In each leg of a small quadcopter one piece must hold a motor and its rotor shaft 5.4 mm apart, within 0.1 mm, for a gear pair; 120,000 a year. Heights run from its seat in the lower shell, x outboard from the rotor axis: the 7 x 16 mm motor hangs with its top at +0.2 and enters from below with a 3.4 mm pinion on it; two bronze bushes, 2.2 across and 2 long, have their outer ends at +1.0 and −13.4 round a 1.16 mm shaft, whose 2.0 mm head takes the thrust under the lower one; the gear turns from +1.3 up. The seat has 1.0 mm dowels at (−1.2, ±5.3), 1 high, and 1.2 mm screws at radius 6.3, ±60°, whose posts press down at +0.96. The leg leaves 4.2 mm to each side of the motor's axis and 2.0 outboard of the shaft at the lower bush. Motor reaction reaches 1.3 mN m, rotor thrust 0.23 N, and the motor runs warm.

Both axes sit in one moulding, so the tool sets their distance. PA6 suits it because the motor is held by spring.

A split cradle wraps 220° of the can over 5.6 mm of its length. It is moulded 0.2 mm under size with its back at the can's true place: only the open jaws give, and the gear centre stays put. A 3.7 mm hole in its roof lets the pinion through.

The shaft runs in a slim tube with a bush at each end, 12.4 mm between their centres, which steadies the overhung gear. Each bush seat is an octagon 2.11 mm across flats. The flats crush to grip, and the corners take what they shed. Small fins steady the tube in the leg.

A 1 mm deck rests on the seat. A round hole and a slot fit the dowels, so tolerance between them can't bind, and open slots pass the screws. The posts reach 0.04 mm below the deck's top and clamp it.

CAD program (CadQuery, mm):

```python
"""Motor carrier. Holds the motor and both bushes at the gears' centre distance; each bush is shut in between a shoulder and the rotor. Its seat in the lower shell lies at z = 21"""

import math
import cadquery as cq

DRAFT = 0.75
MODULE = 0.3
PINION_TEETH = 9
GEAR_TEETH = 27
CENTRES = MODULE * (PINION_TEETH + GEAR_TEETH) / 2
MOTOR_D = 7
MOTOR_TOP = 21.2
CARRIER_TOP, CARRIER_BOTTOM, CRADLE_BOTTOM, CRADLE_R, CRADLE_SPAN, TUBE_D = 22.0, 7.6, 15.6, 4.2, 110, 3.8
DECK_Z = 21.0
DECK_R = 7.0
DECK_X = (-2.4, 4.9)
CRADLE_NIP = 0.2  # the cradle's jaws are moulded so much closer than the can, and still grip it when the nylon is damp and warm
DOWEL_D, DOWEL_AT, DOWEL_SLOT = 1.0, (-1.2, 5.3), 0.4  # a pair in each pod locates the deck, by a hole and a slot
BUSH_D = 2.2
BUSH_L = 2.0
SHAFT_D = 1.16
PINION_WAY = 3.7
PRESS = 0.09  # interference on the crush flats of the seats
LEG_DRAFT = 1
CLEAR_D = 1.4
POD_SCREW_R, POD_SCREW_ANGLE = 6.3, 60


def polar(r, angle):
    return r * math.cos(math.radians(angle)), r * math.sin(math.radians(angle))


def facing(root, tip):
    """A workplane at height root that looks along z toward tip."""
    return cq.Workplane(cq.Plane(origin=(0, 0, root), xDir=(1, 0, 0), normal=(0, 0, tip - root)))


def peg(d, root, tip, draft=DRAFT):
    """A boss or core pin along z, d across at its tip and thicker toward its root."""
    length = abs(tip - root)
    return facing(root, tip).circle(d / 2 + length * math.tan(math.radians(draft))).extrude(length, taper=draft)


def rib(x, y, root, tip, draft=DRAFT):
    """A centred rib along z, of these sizes at its tip and thicker toward its root."""
    length = abs(tip - root)
    grow = 2 * length * math.tan(math.radians(draft))
    return facing(root, tip).rect(x + grow, y + grow).extrude(length, taper=draft)


def crush_seat(d, flats, mouth, floor):
    """A seat for a smooth round of diameter d: its flats are crushed, and its corners take what they shed."""
    corner = (d - PRESS) / 2 / math.cos(math.pi / flats)
    section = [polar(corner, 360 * (k + 0.5) / flats) for k in range(flats)]
    lead_in = cq.Solid.makeCone(d / 2 + 0.1, d / 2 - 0.1, 0.35, cq.Vector(0, 0, mouth), cq.Vector(0, 0, floor - mouth))
    return facing(mouth, floor).polyline(section).close().extrude(abs(floor - mouth)).union(cq.Workplane(obj=lead_in))


def cradle_section(inset):
    """The cradle's sector about the motor's axis, drawn in by inset on every side."""
    apex, centre, r = inset / math.sin(math.radians(CRADLE_SPAN)), CRADLE_NIP / 2, CRADLE_R - inset
    c, s = polar(centre - apex, CRADLE_SPAN)
    x, y = polar(c + math.sqrt(r**2 - s**2), CRADLE_SPAN)
    return (
        cq.Sketch()
        .segment((apex, 0), (apex + x, -y))
        .arc((apex + x, -y), (centre + r, 0), (apex + x, y))
        .segment((apex + x, y), (apex, 0))
        .assemble()
    )


motor = (-CENTRES, 0, 0)
cradle = (-CENTRES + CRADLE_NIP / 2, 0, 0)  # its back lies at the can's true place, and only the jaws give
dowel_hole = DOWEL_D + 0.06
cradle_height = CARRIER_TOP - CRADLE_BOTTOM

jaws = (
    cq.Workplane("XY", origin=(-CENTRES, 0, CRADLE_BOTTOM))
    .placeSketch(
        cradle_section(cradle_height * math.tan(math.radians(LEG_DRAFT))),
        cradle_section(0).moved(cq.Location(cq.Vector(0, 0, cradle_height))),
    )
    .loft(ruled=True)
)

# the deck: slots for the pod screws, a hole and a slot for the dowels
deck = (
    cq.Workplane("XY", origin=(0, 0, DECK_Z))
    .circle(DECK_R)
    .extrude(CARRIER_TOP - DECK_Z)
    .intersect(
        cq.Workplane("XY", origin=(sum(DECK_X) / 2, 0, DECK_Z))
        .rect(DECK_X[1] - DECK_X[0], 2 * DECK_R)
        .extrude(CARRIER_TOP - DECK_Z)
    )
    .polarArray(POD_SCREW_R + 1, -POD_SCREW_ANGLE, 2 * POD_SCREW_ANGLE, 2)
    .slot2D(2 + CLEAR_D, CLEAR_D)
    .cutThruAll()
    .pushPoints([DOWEL_AT])
    .circle(dowel_hole / 2)
    .cutThruAll()
    .pushPoints([(DOWEL_AT[0], -DOWEL_AT[1])])
    .slot2D(DOWEL_SLOT + dowel_hole, dowel_hole, 90)
    .cutThruAll()
)

carrier = (
    jaws.union(deck)
    .union(peg(TUBE_D, CARRIER_TOP, CARRIER_BOTTOM, 0.5))
    .union(peg(PINION_WAY + 1.6, CARRIER_TOP, MOTOR_TOP).translate(motor))
    .union(rib(0.8, 4.6, CARRIER_TOP, CARRIER_BOTTOM + 2, 0.5))  # fins that steady it in the leg's lobe
    .cut(peg(MOTOR_D - CRADLE_NIP, CRADLE_BOTTOM, MOTOR_TOP, 0).translate(cradle))
    .cut(peg(MOTOR_D + 0.02, CARRIER_BOTTOM, CRADLE_BOTTOM, 0.5).translate(motor))
    .cut(peg(PINION_WAY, MOTOR_TOP, CARRIER_TOP, 0).translate(motor))
    .cut(peg(SHAFT_D + 0.3, CARRIER_TOP, CARRIER_BOTTOM, 0.5))
)
for mouth, way in ((CARRIER_TOP, -1), (CARRIER_BOTTOM, 1)):
    carrier = carrier.cut(crush_seat(BUSH_D, 8, mouth, mouth + way * BUSH_L))

result = carrier
```
